Two uprights guide a robot's lifting neck; 400 a year. They stand 64 apart between decks 564 apart, with a lead screw midway. One design must serve left and right.

Datum: the post's foot and centre line; heights in mm.
- Decks: two M5 screws at each end, 8 before and behind centre.
- Rear: a 15 wide guide rail from 50 to 560, M3 screws every 80 from 65 to 545.
- Front: M4 at 109, 152, 376, 408 and 476 for liquid parts.
- Between the posts: a bearing block 44 wide, held by M5 screws through the posts at 48, 8 before and behind centre.
- Right-hand post, outer side: limit switches, M3 at 74.3 and 538.7, 2 forward of centre.

The rail's face must lie 15 behind the screw's axis, and the liquid parts 15 before it. Worst load: someone pushes the raised head with 60 N, 650 above the carriage, which is then at 519. With the neck's own weight that makes 45 N m on the pair. Peroxide may drip here.

The 44 mm block between centres 64 mm apart leaves 20 mm for the post's width, and the two faces 15 mm either side of the screw make it 30 mm deep. A stock bar of 20 x 30 would fit, but it may bow by some tenths of a millimetre over this length, and the two rails share one carriage, which would then bind. So I saw 20 x 35 bar a little long, mill its front and rear to 30 mm, with the rail's face flat within 0.05 mm, and mill the ends square at 564 mm. Then I drill and tap it in a jig. The 20 mm width stays as bought.

When the head is pushed from the front or rear, half of 45 N m bends each post in its deep direction. With a 3 mm hole taken off the width, the section modulus is 17 x 30² / 6 = 2,550 mm³, and the stress there stays under 9 MPa. Stiffness matters more: the post tilts by at most 22,500 x 564 / (3 x 70,000 x 45,000) = 0.0013 rad, which moves the head by about 0.9 mm.

A push from the side is worse, since it bends the posts across their 20 mm width. Each takes half of 60 x 650 = 39,000 N mm. With a switch hole taken off, the section modulus is 27 x 20² / 6 = 1,800 mm³ and the stress 11 MPa, or 12 MPa with the neck's weight, which is still far below yield. The post tilts by up to 19,500 x 564 / (3 x 70,000 x 20,000) = 0.0026 rad, and the head moves by about 1.7 mm.

Aluminium 6061 is light and takes the M3 rail threads 8 mm deep. Anodising protects it from peroxide. Every post gets the switch holes on its right side; on the left-hand post they stay empty, and one part serves both places.

The part in CadQuery (millimetres):

```python
"""Rail post."""

import cadquery as cq

PLATE_T = 6
LOWER_DECK_Z = 322
UPPER_DECK_Z = 892
LOWER_DECK_TOP = LOWER_DECK_Z + PLATE_T
BUND_SCREW_Z = 437
STROKE = 425
SCREW_Y = -107
POST, POST_L = (20, 30), UPPER_DECK_Z - LOWER_DECK_TOP
RAIL_HOLES = range(393, 880, 80)
BLOCK_Z = 847
THRUST_Z = 366
THRUST_H = 20
BLOCK_STEEL = 43.4
SWITCH_Y = SCREW_Y - 2
OVERRUN = 2
SWITCHES = (BLOCK_Z - STROKE - BLOCK_STEEL / 2 + OVERRUN, BLOCK_Z + BLOCK_STEEL / 2 - OVERRUN)
CUP_Z = 678
PUMP_Z = 770
PUMP_EAR = 34
CRADLE_SCREW_Z = 480
PITCH = {3: 0.5, 4: 0.7, 5: 0.8, 6: 1, 8: 1.25}
CLEARANCE = {3: 3.4, 4: 4.5, 5: 5.5, 6: 6.6, 8: 9}

POST_SCREWS = [SCREW_Y + side * 8 for side in (-1, 1)]
THRUST_SCREWS = [(SCREW_Y + side * 8, THRUST_Z + THRUST_H / 2) for side in (-1, 1)]


def tapped(body, face, points, d, depth):
    """Blind threads, drilled three pitches deeper."""
    return (
        body.copyWorkplane(face)
        .pushPoints(points)
        .hole(d, depth)
        .copyWorkplane(face)
        .pushPoints(points)
        .hole(round(d - PITCH[d], 1), depth + 3 * PITCH[d])
    )


def make_rail_post():
    w, deep, base = POST[0] / 2, POST[1] / 2, LOWER_DECK_TOP
    ends = [y - SCREW_Y for y in POST_SCREWS]

    bottom = cq.Workplane("YX")
    top = cq.Workplane("XY", origin=(0, 0, POST_L))
    back = cq.Workplane("ZX", origin=(0, deep, 0))
    front = cq.Workplane("XZ", origin=(0, -deep, 0))
    right = cq.Workplane("YZ", origin=(w, 0, 0))

    post = cq.Workplane("XY").box(POST[0], POST[1], POST_L, centered=(True, True, False))
    post = tapped(post, bottom, [(y, 0) for y in ends], 5, 12)
    post = tapped(post, top, [(0, y) for y in ends], 5, 12)
    post = tapped(post, back, [(z - base, 0) for z in RAIL_HOLES], 3, 8)
    post = tapped(
        post,
        front,
        [(0, z - base) for z in (BUND_SCREW_Z, CRADLE_SCREW_Z, CUP_Z + 26, PUMP_Z - PUMP_EAR, PUMP_Z + PUMP_EAR)],
        4,
        10,
    )
    post = tapped(post, right, [(SWITCH_Y - SCREW_Y, z - base) for z in SWITCHES], 3, 7)
    return (
        post.copyWorkplane(right)
        .pushPoints([(y - SCREW_Y, z - base) for y, z in THRUST_SCREWS])
        .hole(CLEARANCE[5])
    )


result = make_rail_post()
```
